- Job: shut a window in a robot's connector plate, and carry the board with the cells that keep the axis positions, so that both come out together.
- Datum: centre of the window, which is 74 wide and 100 high.
- The plate around it has M4 threads, cut right through its 4 mm, at ±37 across and ±55.5 up. The nearest socket's flange begins 45.5 mm to one side.
- Between them lies a rubber gasket with washers, squeezed to 1.6 mm.
- Board: 70 × 96 mm, M3 holes at ±30.5 and ±43.5, standing 8 mm behind the cover.
- No hole may lead through to the inside; IP54.
- Cells are changed in the plant with a hex key.
- Needed: 300 a year.

The board hangs on four self-clinching stand-offs with blind threads. Once pressed in, they close their own 4.2 mm holes, so nothing leads inside. They need a soft, ductile sheet, and steel DC01, 4 mm thick, suits them and stays flat between the screws.

The outline is 88 × 124 mm. At the sides it laps the window by 7 mm and ends 1.5 mm short of the socket's flange. Above and below it laps by 12 mm, where the screws and their washers sit in the gasket.

The only other holes are four of 4.5 mm for the M4 screws. The plate's threads behind them open to the inside, so the screws go in with thread-locker, which seals them, and get fresh locker whenever the cells are changed. The laser cuts the outline and these; the stand-offs' holes are drilled in a jig, because their fit decides how well they hold. The cover is then powder-coated with the stand-offs' holes plugged and their rims masked: 0.08 mm of powder on the walls would narrow them by 0.16 mm and spoil that fit. The stand-offs are pressed in last.

CAD program (build123d, mm):

```python
"""Battery cover."""

import math
from build123d import *

CLEAR = {3: 3.4, 4: 4.5, 5: 5.5, 6: 6.6, 8: 9, 10: 11, 12: 13.5, 16: 17.5}
DRILL_POINT = 140


def top(z):
    return Plane((0, 0, z), (1, 0, 0), (0, 0, 1))


def outline(*corners):
    """A flat face through corners (x, y) or (x, y, radius)."""
    with BuildSketch() as flat:
        Polygon(*[c[:2] for c in corners], align=None)
        for x, y, *radius in corners:
            if any(radius):
                fillet(flat.vertices().sort_by_distance((x, y, 0))[0], radius[0])
    return flat.face()


def panel(x0, x1, y0, y1, r):
    return outline((x0, y0, r), (x1, y0, r), (x1, y1, r), (x0, y1, r))


def lathed(*corners):
    """The solid of a half section (r, z) or (r, z, radius) about Z."""
    return Solid.revolve(Plane.XZ * outline(*corners), 360, Axis.Z)


def cut(plane, points, tool):
    """Takes the tool out of the piece in hand at each point of the plane."""
    add([Location(plane) * Pos(*point) * tool for point in points], mode=Mode.SUBTRACT)


def point_of(d):
    return d / 2 / math.tan(math.radians(DRILL_POINT / 2))


def drilled(plane, points, d, depth):
    cut(plane, points, lathed((0, 0), (d / 2, 0), (d / 2, -depth), (0, -depth - point_of(d))))


PLATE_THICK = 4
BOARD_HOLES = [(x, y) for x in (-30.5, 30.5) for y in (-43.5, 43.5)]
STANDOFF_HOLE = 4.2
BATTERY_COVER = (-44, 44, -62, 62)
BATTERY_SCREWS = [(x, y) for x in (-37, 37) for y in (-55.5, 55.5)]


def battery_cover_outline():
    return panel(*BATTERY_COVER, 5)


face = battery_cover_outline()
thickness = PLATE_THICK
holes = [(CLEAR[4], BATTERY_SCREWS), (STANDOFF_HOLE, BOARD_HOLES)]

with BuildPart() as piece:
    extrude(face, thickness, dir=(0, 0, 1))
    for d, points in holes:
        drilled(top(thickness), points, d, thickness)

result = piece.part
```
